- One of two plates between which a breaker's closing and tripping mechanism runs. 3,000 a year.
- Datum: breaker's middle (x), frame's front edge (y, rearward), mounting surface (z); mm.
- Room: mechanism inside x −25; trip magnet outside x −29.5.
- Housing: face y 135, M6 at x −45, z 70 and 310.
- Seats (y, z): cam shaft's 23 bush (30, 126); latch shaft, 10, (36, 228); half-shafts, 10, (−13, 166), (−13, 221); catch's 8 bush (−10.9, 207.1); kicker, 8, (45, 203.7); flag shaft, 8, (10, 283).
- Pole shaft, 20, arms welded on, enters from the rear to (101, 180). Racking shaft, 20, passes (84, 90).
- Half-shafts' levers: 4 mm pins at radius 14; stop them after 24°.
- Catch shaft: 1.95 kN, about 4.3 times that at a fault's peak, shared by both plates.
- The latch engages by 1.5; nothing is adjustable.
- No press tool for large sheet.

Every shaft of the trip train sits in this plate, and the latch holds by only 1.5 mm. With nothing to adjust, the holes' places decide whether it holds. So the 4 mm S235 blank is laser-cut and flanged, and then the bearing seats are reamed in one jig. A die isn't allowed at 280 mm height.

- **Thickness:** the catch's bush is loaded most. At a fault's peak, 1.95 kN × 4.3 / 2 = 4.2 kN on 8 × 4 mm is 131 MPa. With 2 mm it would be 262 MPa, over the steel's 235. And 4 mm just fits between mechanism and magnet.
- **Flanges:** two, each 40 mm high, turn outward on to the housing's face, so their bolts stay clear of the mechanism.
- **Pole shaft:** a 20.4 mm slot, open to the rear, lets it in with its arms already welded on.
- **Stops:** the levers' pins run in two slots, 4.7 mm wide, curved about their half-shafts at radius 14, with 0.35 mm free on each side. Each end is drawn in by the same 0.35 mm, or 1.4°, so the levers stop after 24°; otherwise they would stop only after 27°. No separate stops are needed. Straight slots would be plainer, but the pins' arc bulges 14 × (1 − cos 12°) = 0.31 mm between the ends. That would leave 0.04 mm at the outer flank, less than laser cutting holds, so a pin could jam and keep the breaker from tripping.
- **Racking interlock:** its lever also turns the trip shaft by 24°, so with nothing free at the stop it could jam the racking drive. Its designer is asked to set the lever's pad 0.3 mm lower. Then it turns the shaft by 22.7° and ends 0.3 mm short of the stop; the catch is free after about 17°.

Smaller holes take spring posts, spacers, the damper's block and the earth screw.

The model, in FreeCAD:

```python
"""Left mechanism plate."""

import math
import FreeCAD as App
import Part
from FreeCAD import Vector


def spot(centre, radius, angle):
    """The point at that radius and angle from the centre."""
    return centre[0] + radius * math.cos(math.radians(angle)), centre[1] + radius * math.sin(math.radians(angle))


def heading(start, end):
    return math.degrees(math.atan2(end[1] - start[1], end[0] - start[0]))


def meet(a, reach_a, b, reach_b, side):
    """Where two links from a and b are pinned together, left (1) or right (-1) of the line between them."""
    span = math.dist(a, b)
    return spot(a, reach_a, heading(a, b) + side * math.degrees(math.acos((reach_a**2 + span**2 - reach_b**2) / (2 * reach_a * span))))


def swung(point, angle, about):
    return spot(about, math.dist(about, point), heading(about, point) + angle)


O = (0, 0)
POLE_PITCH = 90
HOUSING_FRONT = 135
BOLT_X, BOLT_Z = POLE_PITCH / 2, (70, 310)
PLATE_IN = 25
PLATE_OUT = 29
PLATE_REAR = 127
SHAFT_D, BUSH_D, PIN_D, ROD_D, POST_D = 20, 23, 8, 10, 4
CAM_SHAFT, POLE_SHAFT, LATCH_SHAFT = (30, 126), (101, 180), (36, 228)
TRIP_SHAFT, CLOSE_SHAFT, FLAG_SHAFT, TIE_ROD = (-13, 166), (-13, 221), (10, 283), (108, 280)
LINK_W = 14
TOGGLE_LINK = 43
TOGGLE_OPEN = -66.9
TOGGLE_SHUT = -28
LATCH_PIN = spot(LATCH_SHAFT, 33, 243)
KNEE, KNEE_SHUT = spot(LATCH_PIN, TOGGLE_LINK, TOGGLE_OPEN), spot(LATCH_PIN, TOGGLE_LINK, TOGGLE_SHUT)
POLE_CRANK = 25
TOGGLE_PIN = meet(POLE_SHAFT, POLE_CRANK, KNEE, TOGGLE_LINK, 1)
LATCH_SWING = 32.5  # so far that the cam's nose passes under the roller while the poles stay open
LATCH_PIN_FREE = swung(LATCH_PIN, -LATCH_SWING, LATCH_SHAFT)
KNEE_FREE = meet(LATCH_PIN_FREE, TOGGLE_LINK, TOGGLE_PIN, TOGGLE_LINK, -1)
COUPLER_PIN = spot(POLE_SHAFT, 32, -44)
OPENING_PIN = spot(POLE_SHAFT, 24, 120)
LATCH_STOP_R, LATCH_STOP_ANGLE = 26, 100
HUMP, HUMP_R, KICKER_D = (27, 2), 10, 12  # the upper links' humps rest on the kicker; a trip drags them under it, which folds the toggle
KICK = HUMP_R + KICKER_D / 2 + 0.05
HUMP_SHUT, HUMP_FREE = (spot(pin, math.hypot(*HUMP), heading(pin, knee) + heading(O, HUMP)) for pin, knee in ((LATCH_PIN, KNEE_SHUT), (LATCH_PIN_FREE, KNEE_FREE)))
KICKER = meet(HUMP_FREE, KICK, HUMP_SHUT, KICK, 1)
ARM_EYE_R = 9
PLATE_SPACERS = [spot(LATCH_SHAFT, LATCH_STOP_R, LATCH_STOP_ANGLE), (60, 60), (60, 320)]
RELEASE_SWING = 24
RELEASE_ARM = 14
STOP_SLOT_W = POST_D + 0.7
STOP_INSET = 2 * math.degrees(math.asin((STOP_SLOT_W - POST_D) / 4 / RELEASE_ARM))  # draws each end in by the pin's play, so the levers stop after their swing
DAMPER_ANGLE = 60
DAMPER_BUTTON = (18, 6)
DAMPER_FACE = spot(COUPLER_PIN, -ARM_EYE_R - DAMPER_BUTTON[1] - 0.05, DAMPER_ANGLE)
DAMPER_BLOCK = spot(DAMPER_FACE, -24, DAMPER_ANGLE)
DAMPER_BLOCK_HOLES = (-11, 11)
DAMPER_SCREWS = [spot(DAMPER_BLOCK, across, DAMPER_ANGLE - 90) for across in DAMPER_BLOCK_HOLES]
CATCH_SHAFT = spot(LATCH_SHAFT, 51.3, 204)
CATCH_BUSH_D = 8
RETURN_SPAN = 28
RETURN_POSTS = {
    "trip": (spot(TRIP_SHAFT, RELEASE_ARM, 0), 90),
    "close": (spot(CLOSE_SHAFT, RELEASE_ARM, 0), 75),
}
POST = {name: post for name, (post, _) in RETURN_POSTS.items()}
ANCHOR = {name: spot(post, RETURN_SPAN, angle) for name, (post, angle) in RETURN_POSTS.items()}
LATCH_SPAN, CATCH_SPAN = 73, 31
POST |= {"latch": spot(LATCH_SHAFT, 20, 15), "catch": (-28, 205)}
ANCHOR |= {"latch": spot(POST["latch"], LATCH_SPAN, 84), "catch": spot(POST["catch"], CATCH_SPAN, -38)}
RACK_SHAFT = (84, 90)
INTERLOCK_PIVOT = (34, 102)
INHIBIT_PIVOT = (18, 180)
INHIBIT_PIN = spot(KNEE, (LINK_W + POST_D) / 2, 190)
INHIBIT_W = 9
INHIBIT_SWING = 10
INHIBIT_WAY = heading(INHIBIT_PIVOT, INHIBIT_PIN) + INHIBIT_SWING
INHIBIT_STOP = spot(spot(INHIBIT_PIVOT, 17, INHIBIT_WAY), (INHIBIT_W + POST_D) / 2, INHIBIT_WAY + 90)
POST |= {"interlock": (50, 104), "inhibit": (8.5, 175)}
ANCHOR |= {"interlock": spot(POST["interlock"], RETURN_SPAN, 86), "inhibit": spot(POST["inhibit"], RETURN_SPAN, 258)}
BUTTON_STROKE = 6
BRACKET_SCREWS = [(11, 83), (11, 309)]
RESET_BUTTON = (-83, 302)
SOLENOID, PLUNGER_STROKE = (-42.5, 38.5, TRIP_SHAFT[1] - RELEASE_ARM), BUTTON_STROKE  # the middle of the pole faces, from which its lengths count
CORE_L = 43
ARMATURE_L = 18
ARMATURE_GROOVE = (-16.3, -10)
SOLENOID_BRACKET_HOLES = [(9, 11), (9, 19)]
SOLENOID_BRACKETS = {1: -ARMATURE_L - PLUNGER_STROKE, -1: CORE_L}  # the way each foot points, and where its leg bears
SOLENOID_SCREWS = [(SOLENOID[1] + leg + way * y, SOLENOID[2] + way * z) for way, leg in SOLENOID_BRACKETS.items() for y, z in SOLENOID_BRACKET_HOLES]
RESET_ROD = 6
RESET_BEND = 9
RESET_FINGER = (SOLENOID[0] - 8.5, SOLENOID[1] + sum(ARMATURE_GROOVE) / 2)
RESET_AXIS = (-PLATE_OUT - RESET_ROD / 2 - 0.15, RESET_FINGER[1] - PLUNGER_STROKE / 2)
RESET_ARM_Z = RESET_BUTTON[1] + 2
RESET_BEARING_W = 9
RESET_SCREWS = [(RESET_AXIS[1] + 10, z) for z in (192, RESET_ARM_Z - RESET_BEND - RESET_BEARING_W / 2)]
BOND_SCREW = (90, 300)


def discs(diameter, *centres):
    return [Part.Face(Part.Wire(Part.Circle(Vector(*centre, 0), Vector(0, 0, 1), diameter / 2).toShape())) for centre in centres]


def outline(*corners):
    """A polygon; a corner's third number is its radius."""
    points = [Vector(c[0], c[1], 0) for c in corners]
    turns = []
    for i, corner in enumerate(corners):
        point = points[i]
        if len(corner) == 2:
            turns.append([point])
            continue
        radius = corner[2]
        before = (points[i - 1] - point).normalize()
        after = (points[(i + 1) % len(points)] - point).normalize()
        half = before.getAngle(after) / 2
        inward = (before + after).normalize()
        reach = radius / math.tan(half)
        turns.append([point + before * reach, point + inward * (radius / math.sin(half) - radius), point + after * reach])
    edges = []
    for i, turn in enumerate(turns):
        edges.append(Part.LineSegment(turns[i - 1][-1], turn[0]).toShape())
        if len(turn) == 3:
            edges.append(Part.Arc(*turn).toShape())
    return Part.Face(Part.Wire(edges))


def slot(a, b, width):
    """Two circles and their tangents."""
    way = heading(a, b)
    far = [Vector(*spot(b, width / 2, way + k), 0) for k in (-90, 0, 90)]
    near = [Vector(*spot(a, width / 2, way + k), 0) for k in (90, 180, 270)]
    return Part.Face(Part.Wire([
        Part.Arc(*far).toShape(),
        Part.LineSegment(far[2], near[0]).toShape(),
        Part.Arc(*near).toShape(),
        Part.LineSegment(near[2], far[0]).toShape(),
    ]))


def arc_slot(centre, a, b, width):
    """A slot curved about that centre, counterclockwise from a to b."""
    radius, start, end = math.dist(centre, a), heading(centre, a), heading(centre, b)
    outer, inner = ([Vector(*spot(centre, radius + side * width / 2, angle), 0) for angle in (start, (start + end) / 2, end)] for side in (1, -1))
    return Part.Face(Part.Wire([
        Part.Arc(*outer).toShape(),
        Part.Arc(outer[2], Vector(*spot(b, width / 2, end + 90), 0), inner[2]).toShape(),
        Part.Arc(*inner[::-1]).toShape(),
        Part.Arc(inner[0], Vector(*spot(a, width / 2, start - 90), 0), outer[0]).toShape(),
    ]))


def through(*faces):
    """The faces, drawn in y, z, extruded through the plate's thickness."""
    place = App.Placement(Vector(-PLATE_OUT, 0, 0), App.Rotation(Vector(1, 1, 1), 120))
    return [face.extrude(Vector(0, 0, PLATE_OUT - PLATE_IN)).transformed(place.toMatrix()) for face in faces]


def make_left_mechanism_plate():
    plate = through(outline((2, 50, 6), (PLATE_REAR, 50), (PLATE_REAR, 330), (-2, 330, 6), (-2, 258, 6), (-23, 236, 6), (-23, 152, 6), (2, 122, 6)))[0]
    flange = outline(
        (-PLATE_IN, PLATE_REAR - 2),
        (-PLATE_IN, HOUSING_FRONT, 8),
        (-58, HOUSING_FRONT),
        (-58, HOUSING_FRONT - 4),
        (-PLATE_OUT, HOUSING_FRONT - 4, 4),
        (-PLATE_OUT, PLATE_REAR - 2),
    ).extrude(Vector(0, 0, 40))
    plate = plate.fuse([flange.translated(Vector(0, 0, z - 20)) for z in BOLT_Z]).removeSplitter()

    bolts = [Part.makeCylinder(6.6 / 2, HOUSING_FRONT - PLATE_REAR, Vector(-BOLT_X, PLATE_REAR, z), Vector(0, 1, 0)) for z in BOLT_Z]
    ways_in = [  # ways in for the pole shaft and its pins
        slot(POLE_SHAFT, (140, POLE_SHAFT[1]), SHAFT_D + 0.4),
        outline((113, 151.4, 3), (140, 151.4), (140, 186), (113, 186)),
        *discs(13, TOGGLE_PIN, OPENING_PIN),
    ]
    holes = [
        *discs(BUSH_D, CAM_SHAFT),
        *discs(SHAFT_D + 1, RACK_SHAFT),
        *discs(ROD_D, LATCH_SHAFT, TRIP_SHAFT, CLOSE_SHAFT),
        *discs(ROD_D + 0.2, TIE_ROD),
        *discs(PIN_D, FLAG_SHAFT, KICKER),
        *discs(CATCH_BUSH_D, CATCH_SHAFT),
        *discs(5.2, *PLATE_SPACERS),
        *discs(6.2, *DAMPER_SCREWS),
    ]
    stops = [arc_slot(shaft, swung(POST[name], STOP_INSET - RELEASE_SWING, shaft), swung(POST[name], -STOP_INSET, shaft), STOP_SLOT_W) for name, shaft in (("trip", TRIP_SHAFT), ("close", CLOSE_SHAFT))]
    posts = discs(POST_D, INHIBIT_STOP, *[ANCHOR[name] for name in ("trip", "close", "latch", "catch", "interlock", "inhibit")])
    screws = [
        *discs(5, INTERLOCK_PIVOT, INHIBIT_PIVOT, BOND_SCREW),
        *discs(4, *BRACKET_SCREWS, *RESET_SCREWS),
        *discs(3.4, *SOLENOID_SCREWS),
    ]
    return plate.cut(bolts + through(*ways_in, *holes, *stops, *posts, *screws)).removeSplitter()


result = make_left_mechanism_plate()
Part.show(result)
```
